- Closes the front of a cabinet's electrical bay, to the right of its doors.
- Datum: x from the cabinet's middle, y from its middle toward the rear, z from the ground.
- The door opening ends at x 191, and the cabinet's side at x 360. The doors' faces lie at y −400.
- Behind it stand two 30 mm square uprights with corners rounded to 3 and their fronts at y −374. One starts at x 191; the other ends at x 358.8. It is welded to the frame.
- The side panel begins at y −368.5.
- The frame starts at z 109. The worktop's underside is at z 840.5.
- A 30 mm cross rail joins the frame at the uprights' feet, its front also at y −374. Under the panel, a castor's plate with its top at z 109 covers only x 242 to 352.
- A rinse gun's holder is screwed on by an M5 at x 300, z 784. It carries 100 N, 47 mm in front; a separate plate behind spreads the load.
- Staff hose it and touch its edges.
- 300 a year.

The panel has to stand 26 mm in front of the uprights and close that gap on both sides and at the foot. One sheet of 1.2 mm 304 with three bends does it: a 169 mm face with a return at each side and one below. No spacers are needed, and the returns stiffen the long edges.

The left return is 26 deep, and ends level with the front of the upright beside the doors. Its edge lies over the tube's rounded corner, at least 0.6 off it, so the seam between the welds must be filled with sealant. The right one is 31 deep. It laps 5 mm over the outer upright's side, and stops 0.5 short of the side panel.

It runs from z 109 to 838, which leaves 2.5 under the worktop for setting. The top is a plain cut. At the foot, a plain cut would leave a hole of 50 by 25 beside the castor's plate, open from below into the electrical bay, to fingers and to the hose's water. So the third fold makes a return there, 26 deep, which lies over the castor's plate and reaches back to the cross rail. Its ends stay 1.2 off the side returns, with a 2.4 notch where the bends would meet, and its rear edge lies at the rail's rounded corner, at least 0.6 off it. After welding, both corners and the rear edge are sealed from inside the bay. A single 5.5 mm hole takes the holder's screw.

The blank is too large to tumble, so its cut edges are brushed to a 0.2 break before folding.

The model, in build123d:

```python
"""Front panel."""

from build123d import *

X, Y, Z = Vector(1, 0, 0), Vector(0, 1, 0), Vector(0, 0, 1)
CUT = Mode.SUBTRACT
CLEAR = {3: 3.4, 4: 4.5, 5: 5.5, 6: 6.6, 8: 9.0}  # ISO 273 medium
HALF_W, HALF_D = 360, 400
SKIN = 1.2
EDGE_BREAK = 0.2  # on the cut edges of panels that hands meet; they are too large to tumble, and their blanks are brushed
CASTOR_H, PAD_T = 101, 8
BASE_Z = CASTOR_H + PAD_T
TOP_Z = 842
SKIN_TOP = TOP_Z - 4
OPENING = (-329, 191)  # between the stiles
FRAME_FRONT = -374
GUN_X, GUN_Z = 308, 660
GUN_EYE = (-8, -13, 121)
EYE_D = 16
PEG_D = 10
PEG_X, PEG_Z = GUN_X + GUN_EYE[0], GUN_Z + GUN_EYE[2] + (EYE_D - PEG_D) / 2


def across(axis, at):
    """The sketch plane square to an axis: (y, z) for X, (x, z) for Y, (x, y) for Z."""
    return {"X": Plane.YZ.offset(at), "Y": Plane.XZ.offset(-at), "Z": Plane.XY.offset(at)}[axis]


def outline(points):
    """A polygon; a third number rounds that corner."""
    with BuildSketch() as shape:
        Polygon(*[p[:2] for p in points], align=None)
        for u, v, radius in [p for p in points if len(p) > 2 and p[2]]:
            fillet(shape.vertices().sort_by_distance((u, v, 0))[0], radius)
    return shape.sketch


def discs(d, places=((0, 0),)):
    with BuildSketch() as shape:
        with Locations(*places):
            Circle(d / 2)
    return shape.sketch


def folded(line, t, radius=None):
    """The section of a folded sheet. Its metal lies to the left of the line; the inside radius is one thickness."""
    radius, points = radius or t, [Vector(p) for p in line]
    lefts = [Z.cross(b - a).normalized() for a, b in zip(points, points[1:])]
    near, far = [], []
    for p, m, n in zip(points, [lefts[0], *lefts], [*lefts, lefts[-1]]):
        q, turn = p + (m + n) * (t / (1 + m.dot(n))), m.cross(n).Z
        radii = (0, 0) if abs(turn) < 1e-9 else (radius + t, radius) if turn > 0 else (radius, radius + t)
        near.append((p.X, p.Y, radii[0]))
        far.append((q.X, q.Y, radii[1]))
    return outline(near + far[::-1])


def prism(axis, span, sketch, mode=Mode.ADD):
    """Extrudes a sketch along an axis, from span[0] to span[1]."""
    extrude(across(axis, min(span)) * sketch, max(span) - min(span), dir={"X": X, "Y": Y, "Z": Z}[axis], mode=mode)


def holes(axis, span, d, places=((0, 0),)):
    prism(axis, span, discs(d, places), CUT)


def break_edges(t, shortest=30):
    """Chamfers the cut edges of a sheet t thick. Round holes stay square, for screws and clinch nuts. On short cuts, as in a tray's corners, the break isn't drawn"""
    sides = [face for face in faces() if 2 * face.area > t * sum(edge.length for edge in face.edges())]
    side_edges = {edge for face in sides for edge in face.edges() if not edge.is_closed}
    cuts = [face for face in faces() if face not in sides and face.area > shortest * t]
    chamfer([edge for face in cuts for edge in face.edges() if edge in side_edges], EDGE_BREAK)


brushed = True
bend = 2 * SKIN

with BuildPart() as panel:
    prism("Z", (BASE_Z + bend, SKIN_TOP), folded([(OPENING[1], FRAME_FRONT), (OPENING[1], -HALF_D), (HALF_W, -HALF_D), (HALF_W, FRAME_FRONT + 5)], SKIN))
    prism("X", (OPENING[1] + bend, HALF_W - bend), folded([(-HALF_D, SKIN_TOP), (-HALF_D, BASE_Z), (FRAME_FRONT, BASE_Z)], SKIN))  # the foot's return shuts the bay from below
    for side in ([(OPENING[1], FRAME_FRONT), (OPENING[1], -HALF_D + bend)], [(HALF_W, -HALF_D + bend), (HALF_W, FRAME_FRONT + 5)]):
        prism("Z", (BASE_Z, SKIN_TOP), folded(side, SKIN))  # the side returns run down past its ends; the open corners are sealed
    holes("Y", (-HALF_D, -HALF_D + SKIN), CLEAR[5], [(PEG_X, PEG_Z)])
    if brushed:
        break_edges(SKIN)

result = panel.part
```
